Under the lid of a pool robot, one part has to close the filter basket and lead about 12 m³/h of water from the pump's chimney forward to the upper outlet. Take the middle of the basket's rim as datum, y to the rear and z up: the rim is 202 × 128 mm outside with 2.5 mm walls, is pressed up by 43 N of springs, and sinks 0.3 mm when the pump pulls, yet must stay shut. The chimney opens at z 0 from y 76 to 119.5, 63 mm wide up to y 100.5 and 37 mm behind that; a dome of 44.5 mm radius, centred at y 128, z −42, rises beside it; the outlet's funnel, 88 × 51 mm, lies around y −94.5, z 35. The lid has bosses for 4.2 mm screws at x ±68, y −42 and 50, faces at z 2.5, and its underside is about 41 mm up in the middle. Yearly need: 60,000.

Two jobs share one plate. It is 208 × 144 mm and 2.5 mm thick, moulded in ASA, and the basket's rim presses against its underside.

Because the basket sinks 0.3 mm under suction, contact alone wouldn't keep it shut. A spigot 3.8 mm deep therefore enters the rim with 0.2 mm to spare at its root, and tapers by 9° so that it finds its way in as the lid swings down. With the basket sunk, a slit of 0.2 + 0.3 × tan 9° = 0.25 mm is left all round: leaves and coarse sand stay in, but finer grit can slip out past the filter. So the basket doesn't stay shut as it must, and the part has to change: the spigot needs a soft lip moulded on round its foot. The basket's wall is at most 0.2 + 3.8 × tan 9° = 0.8 mm away there, so a lip that stands out 1.5 mm presses on it, and goes on doing so while the wall slides down by 0.3 mm.

The passage is a trough, open at the top, whose walls end 0.2 mm under the lid; the lid is its roof, and the mould's core forms it without slides. It is about 85 mm wide and 37 mm high, roughly 3,100 mm², so 12 m³/h runs at 1.1 m/s. Its front slopes up toward the outlet, and its back is hollowed 0.4 mm clear of the dome. Three ribs on each side stiffen the plate, and four screws hold it.

CAD program (CadQuery, mm):

```python
"""Lid duct. Closes the basket, and leads the jet from the chimney to the top outlet.
The origin lies 28 mm behind the middle of the basket's rim, and 228 mm below it."""

import math
import cadquery as cq

WALL = 2.5
CLEAR = 2.25
BASKET_Y = -28
DOME_X = [0, 20, 40, 60, 80, 100, 120, 144]
DOME = [
    (-162, [245, 245, 245.5, 247, 248.5, 249, 248.5, 247]),
    (-125, [254, 254, 253.5, 252, 250, 248, 246, 243]),
    (-88, [264, 263, 259.5, 254, 250, 248, 245.5, 241.5]),
    (-45, [268.5, 267.5, 264, 255.5, 249, 246.5, 243.5, 239]),
    (0, [271.5, 270.5, 267, 257.5, 249, 244.5, 241, 236]),
    (40, [273, 271.5, 267.5, 258, 249.5, 243, 238, 232.5]),
    (78, [271, 270, 265.5, 257.5, 250, 243, 236, 229]),
    (112, [266, 265.5, 263, 258, 251, 243.5, 234, 225]),
    (146, [258, 257.5, 255.5, 251.5, 244.5, 237, 228.5, 220.5]),
]
MOUTH, MOUTH_TILT, MOUTH_SIZE, MOUTH_R, GRILLE_TILT = (-122.5, 263.3), 22.5, (44, 25.5), 12, 17
NOZZLE = [(0, 0, MOUTH_TILT), (5.5, 3.5, 19), (10.5, 9.5, 14.5), (15, 19, 9), (20, 33, 3)]  # depth under the mouth, growth, tilt
PLATE_Z, PLATE_HALF, DUCT_HALF, SPIGOT_H = 228, 104, 45, 3.8
TROUGH_FRONT, TROUGH_GAP = [(-111, PLATE_Z), (-144, 238)], 0.2  # y and z of the front slope's two ends; gap under the lid
DUCT_SCREWS = [(k * 68, y) for y in (-70, 22) for k in (1, -1)]
BASKET = (101, 64)
PUMP = (0, 100)
HOOD_Z = 186
HOOD_R = 41.2
CHIMNEY, CHIMNEY_BACK = (31.5, 48, 72.5), 91.5  # half width, front, shoulder; its middle reaches back over the dome's crown
GUARD_VANES, VANE_T = 4, 1.5
VANE_PITCH = (2 * CHIMNEY[0] + VANE_T) / (GUARD_VANES + 1)
INF = 400


def symmetric(half):
    return [*half, *[(-x, y) for x, y in reversed(half)]]


def dome(depth=0):
    """The top of the lid, or the surface that lies depth under it."""
    sections = []
    for y, heights in DOME:
        crown = [(x, h - 1.04 * depth) for x, h in zip(DOME_X, heights)]
        crown = [*[(-x, h) for x, h in crown[:0:-1]], *crown]
        section = (
            cq.Workplane("XZ", origin=(0, y, 0))
            .spline(crown, parameters=[p[0] for p in crown])
            .lineTo(DOME_X[-1], 200)
            .lineTo(-DOME_X[-1], 200)
            .close()
        )
        sections.append(section.val())
    return cq.Workplane(obj=cq.Solid.makeLoft(sections))


def mouth(down, grow, tilt=MOUTH_TILT):
    """The rim of the top outlet, moved down and grown."""
    a = math.radians(tilt)
    plane = cq.Plane((0, MOUTH[0], MOUTH[1] - down), (1, 0, 0), (0, -math.sin(a), math.cos(a)))
    w, h = MOUTH_SIZE[0] + grow, MOUTH_SIZE[1] + grow
    r = MOUTH_R + grow * (0.8 if grow > 0 else 0.7)
    return (
        cq.Workplane(plane)
        .moveTo(r - w, -h)
        .hLine(2 * (w - r))
        .tangentArcPoint((r, r))
        .vLine(2 * (h - r))
        .tangentArcPoint((-r, r))
        .hLine(-2 * (w - r))
        .tangentArcPoint((-r, -r))
        .vLine(-2 * (h - r))
        .tangentArcPoint((r, -r))
        .wire()
        .val()
    )


def nozzle(depth=0):
    rims = [mouth(down + 0.85 * depth, grow - 0.7 * depth, tilt) for down, grow, tilt in NOZZLE]
    return cq.Workplane(obj=cq.Solid.makeLoft(rims))


def channel(side, section):
    """The solid with the given side view (y, z) and cross-section (x, z)."""
    return (
        cq.Workplane("YZ").polyline(side).close().extrude(INF, both=True)
        .intersect(cq.Workplane("XZ").polyline(section).close().extrude(INF, both=True))
    )


def chimney_plan():
    """The chimney's opening, wide up to its shoulder and narrower behind it."""
    w, front, shoulder = CHIMNEY
    return symmetric([(w, front), (w, shoulder), (w - VANE_PITCH, shoulder), (w - VANE_PITCH, CHIMNEY_BACK)])


def rounded(w, h, r):
    return cq.Sketch().rect(w, h).vertices().fillet(r)


z, back, ((knee, _), (front, rise)) = PLATE_Z, CHIMNEY_BACK, TROUGH_FRONT
trough = [(back + 3, z), *TROUGH_FRONT, (front + 0.5, 280), (back + 2.4, 280)]

plate = (
    cq.Workplane("XY", origin=(0, (49 - 95) / 2, z))
    .rect(2 * PLATE_HALF, 49 + 95)
    .extrude(WALL)
    .edges("|Z")
    .fillet(8)
)

outer = channel(trough, symmetric([(DUCT_HALF, z), (DUCT_HALF - 0.6, 281)]))
outer = outer.intersect(dome(WALL + TROUGH_GAP).union(nozzle(WALL + TROUGH_GAP)))

inner = channel(
    [(back, z + WALL), (knee + 0.4, z + WALL), (front + 2.7, rise + 1.8), (front + 2.2, 280), (back + 0.6, 280)],
    symmetric([(DUCT_HALF - 2.7, z), (DUCT_HALF - 2.1, 281)]),
)
outlet = cq.Workplane(
    obj=cq.Solid.makeLoft([mouth(-3, 2), mouth(5.5, -1.7, GRILLE_TILT), mouth(11, -2.1, GRILLE_TILT)], True)
)  # clears the funnel
chimney = (
    cq.Workplane("XY", origin=(0, 0, z - 1))
    .polyline(chimney_plan())
    .close()
    .extrude(WALL + 1)
    .edges("|Z")
    .fillet(2)
)
screws = cq.Workplane("XY", origin=(0, 0, z - 1)).pushPoints(DUCT_SCREWS).circle(CLEAR).extrude(5)
# Room for the dome that rises beside the chimney, 0.4 mm clear of it
crown_room = cq.Workplane("XY", origin=(*PUMP, HOOD_Z)).sphere(HOOD_R + 1.2 + WALL)

duct = plate.union(outer).cut(inner).cut(outlet).cut(chimney).cut(screws).cut(crown_room)

rib_x0, rib_x1 = DUCT_HALF - 1.5, 100
ribs = (
    cq.Workplane("XY", origin=(0, 0, z + 1))
    .pushPoints([(k * (rib_x0 + rib_x1) / 2, y) for y in (-86, -24, 38) for k in (1, -1)])
    .rect(rib_x1 - rib_x0, 1.8)
    .extrude(6, taper=1)
)
duct = duct.union(ribs)

# A tapered spigot enters the basket's rim, and leaves a slit of about 0.25 mm when the basket is drawn down
rim_w, rim_h = (2 * (half - WALL - 0.2) for half in BASKET)
spigot = (
    cq.Workplane("XY", origin=(0, BASKET_Y, z))
    .placeSketch(rounded(rim_w, rim_h, 3))
    .extrude(-SPIGOT_H, taper=9)
)
bore = (
    cq.Workplane("XY", origin=(0, BASKET_Y, z - SPIGOT_H - 0.1))
    .placeSketch(rounded(rim_w - 4.4, rim_h - 4.4, 1))
    .extrude(SPIGOT_H + 0.1, taper=1)
)
duct = duct.union(spigot.cut(bore))

result = duct
```
